Chips must not fall into the middle of an air gripper, where a wedge moves between two sliding jaws. From the centre of the housing's finger-side face, the opening is a slot 21 mm wide along x, and the moving parts below it come up to 1.4 mm under that face. The jaws' raised faces close to x ±22.5. Nothing may stand above the face. Beside the opening the housing has only a 9 mm lip as far as y ±15, with the jaws running under it; beyond that it is solid. There is no load but handling and stray chips, and 1,500 are needed a year.

Only 1.4 mm lies between the housing's face and the moving parts, so this is a flat sheet: 1 mm of stainless 304, let into the face, with 0.4 mm left beneath. Laser cutting needs no tool of its own, and tumbling takes off the burr.

It is 44 mm long, so it ends 0.5 mm short of each closed jaw. Its 46 mm width comes from the screws. They sit at y ±18, in solid metal, because a tapped hole nearer the middle could break through the lip into the jaws' track.

An M2.5 countersunk head is 1.5 mm high, more than the sheet. The holes are therefore opened to 4.2 mm under a 5.5 mm countersink, and the lower part of the head can sink into the housing, where each M2.5 thread needs a 90° countersink 4.2 mm wide.

The model, in FreeCAD:

```python
"""Shield; z runs from its outer face, flush with the housing's, into the housing."""

import FreeCAD as App
import Part
from FreeCAD import Vector

SHIELD_L = 44
SHIELD_W = 46
SHIELD_R = 5.5
SHIELD_T = 1
SHIELD_SCREW_X, SHIELD_SCREW_Y, SHIELD_HOLE_D, SHIELD_HEAD_H = 16, 18, 4.2, 1.5
SHIELD_M = 2.5
SHIELD_SINK_D = SHIELD_M + 2 * SHIELD_HEAD_H


def four(x, y):
    return [(x, y), (-x, y), (-x, -y), (x, -y)]


SHIELD_SCREWS = four(SHIELD_SCREW_X, SHIELD_SCREW_Y)

part = Part.makeBox(SHIELD_L, SHIELD_W, SHIELD_T, Vector(-SHIELD_L / 2, -SHIELD_W / 2, 0))
part = part.makeFillet(SHIELD_R, [e for e in part.Edges if e.BoundBox.ZLength > SHIELD_T / 2])

sink_depth = (SHIELD_SINK_D - SHIELD_HOLE_D) / 2  # 90 degree countersink
for x, y in SHIELD_SCREWS:
    sink = Part.makeCone(SHIELD_SINK_D / 2, SHIELD_HOLE_D / 2, sink_depth, Vector(x, y, 0))
    hole = Part.makeCylinder(SHIELD_HOLE_D / 2, SHIELD_T, Vector(x, y, sink_depth))
    part = part.cut(sink.fuse(hole))

result = part.removeSplitter()
Part.show(result)
```
